An emergency stop button sits on top of a conveyor's end housing, whose plastic cover is only 2 mm thick. Someone may strike the button with 250 N, even at its rim. Design what carries it; 800 a year.

Datum: the outer face of the 10 mm aluminium side plate, at its top edge. The plate's top has a pocket 45 mm wide and 3 mm deep across its full thickness, with two M4 threads 5 mm inboard of the face and 24 mm apart. Outboard, the cover has a notch 45 mm wide that ends 22.4 mm from the face. The cover must come off without disturbing the button.

The button needs a 16.2 mm hole. Its collar is 21 mm across, its head 31 mm, and the nut below 20 mm. The top should end up level with the side plate. Hands touch this part.

The blow has to reach the side plate without touching the cover, so this is a short steel cantilever. It is 3 mm thick to fill the pocket level, 44 mm wide, and 32 mm long: 10 mm in the pocket and 22 mm outside, just short of the notch's end.

The button's hole is 11 mm from the face. The 20 mm nut then clears the side plate by 1 mm, and the collar stays on the steel.

A 250 N blow on the head's outer rim acts 26.5 mm from the face. That is 6.6 N m over 66 mm³, or 100 MPa. Where the button's hole begins to narrow the plate, it peaks at about 110 MPa. Mild steel yields at 235 MPa. Each M4 screw is pulled with about 660 N.

The outline and its 2 mm corners are cut by laser. The piece is small enough to tumble, which breaks the edges, and it is then powder coated.

The part in CadQuery (millimetres):

```python
"""Stop plate. Takes a blow on the stop button into the side plate, past the thin cover.

x points outboard, and the side plate's outer face is at x = 407. The pocket's floor is z = 0, so the side plate's top edge is at z = 3. The button stands at y = 160.
"""

import cadquery as cq

CLEARANCE = {3: 3.4, 4: 4.5, 5: 5.5, 6: 6.6, 8: 9}  # holes for screws
PLATE_T = 10
OUTER_X = 397
DECK_STOP, DECK_STOP_HOLE = (418, 160), 16.2
STOP_PLATE = (32, 44, 3)
STOP_PITCH = 24


def either(size):
    return -size, size


STOP_SCREWS = [(OUTER_X + PLATE_T / 2, DECK_STOP[1] + side) for side in either(STOP_PITCH / 2)]

length, width, thickness = STOP_PLATE
plate = (
    cq.Workplane("XY")
    .moveTo(OUTER_X + length / 2, DECK_STOP[1])
    .rect(length, width)
    .extrude(thickness)
    .edges("|Z")
    .fillet(2)
    .copyWorkplane(cq.Workplane("XY", origin=(0, 0, thickness)))
    .pushPoints([DECK_STOP])
    .hole(DECK_STOP_HOLE)
    .pushPoints(STOP_SCREWS)
    .hole(CLEARANCE[4])
)

result = plate
```
